- What it is for: the lid of a radar dome that sits over a helicopter's rotor, out in sun and dust.
- Datum: the flat top of the dome's base, on its axis.
- Base: outer edge 206 mm in diameter, with a 150 mm opening. Its top is 3 mm thick and has four 3.3 mm holes on a 166 mm circle, reached from below.
- Radar inside: eight-sided, 143 mm across its corners, its top 1 mm above the datum. Nothing may touch it, and the lid must let its waves through.
- The outside should carry on from the base's edge without a step, and shed water.
- Loads: air flow and 2 g; now and then a hand.
- Taken off for radar service, perhaps ten times in its life.
- 120 a year.

Radar rules out metal, and years of sun rule out plain ABS, so the cap is ASA. A formed sheet would be cheaper to tool, but its screw bosses would have to be glued in. Moulded, they come with the part, and the shape has no undercut, so a simple two-part tool does.

The cap is 206 mm across and only 17.5 mm high. The crown falls all the way from the middle, so that water runs off: almost straight from 17.5 mm above the datum to 16 mm at a radius of 50 mm, and from there in a curve through 14.4 mm at 78 mm and 12 mm at 91 mm to the edge. Two of the curve's points, at radii of 25 and 78 mm, are there only to hold it to that fall. Without them it would dip to about 14 mm at a radius of 22 mm and rise again to about 16.7 mm at 64 mm, and water would stand there in a ring up to 2.7 mm deep. The inside follows 2 mm under the crown. The wall is an even 2 mm, which keeps sink marks and warping down, and leaves more than 10 mm above the radar.

Four bosses stand on the 166 mm circle, drafted and about 6 mm thick, with 2.4 mm cores 10 mm deep. Tapping screws of 2.9 mm come up through the base, so no head shows on top. A small flat, 6 mm across, on the crown is where the sprue is cut off.

CAD program (CadQuery, mm):

```python
"""Dome cap. Its z = 0 is the underside of the dome's base, 62 mm below the datum."""

import cadquery as cq

Y = cq.Vector(0, 1, 0)
DOME_SEAM = 62
DOME_WALL = 2
DOME_SIDE = [(90, 0), (103, 16), (108, 39), (103, 62)]  # r, height
DOME_CROWN = [(103, 62), (99, 69), (91, 74), (78, 76.4), (50, 78), (25, 78.75), (0, 79.5)]  # the points at 78 and 25 keep the curve falling all the way from the middle
GATE_LAND = (3, 5, 1.8)  # a flat on the crown, where the sprue is cut off: its radius above and below, and its height
CAP_SCREWS = 4


def dome_wall(points):
    return cq.Workplane("XZ").spline(points).lineTo(0, DOME_SEAM).close()


def dome_screws():
    return cq.Workplane("XY", origin=(0, 0, DOME_SEAM)).polarArray(DOME_SIDE[0][0] - 7, 45, 360, CAP_SCREWS)


def dome_cap_room():
    """The hollow under the crown, with the screw bosses left standing."""
    outer = cq.Edge.makeSpline([cq.Vector(r, 0, z) for r, z in DOME_CROWN])
    inner = [outer.positionAt(t) + outer.tangentAt(t).cross(Y) * DOME_WALL for t in (k / 16 for k in range(1, 16))]
    crown = [(DOME_CROWN[0][0] - DOME_WALL, DOME_SEAM), *((p.x, p.z) for p in inner), (0, DOME_CROWN[-1][1] - DOME_WALL)]
    boss = cq.Solid.makeCone(2.9, 3.2, 16)
    pilot = cq.Solid.makeCone(1.2, 1.1, 10)
    bosses = dome_screws().eachpoint(lambda at: boss.moved(at), True)
    pilots = dome_screws().eachpoint(lambda at: pilot.moved(at), True)
    return dome_wall(crown).revolve(360, (0, 0, 0), (0, 1, 0)).cut(bosses).union(pilots)


gate = cq.Workplane(
    obj=cq.Solid.makeCone(GATE_LAND[1], GATE_LAND[0], GATE_LAND[2], cq.Vector(0, 0, DOME_CROWN[-1][1] - GATE_LAND[2]))
)

cap = (
    dome_wall(DOME_CROWN)
    .revolve(360, (0, 0, 0), (0, 1, 0))
    .union(gate)
    .cut(dome_cap_room())
)

result = cap
```
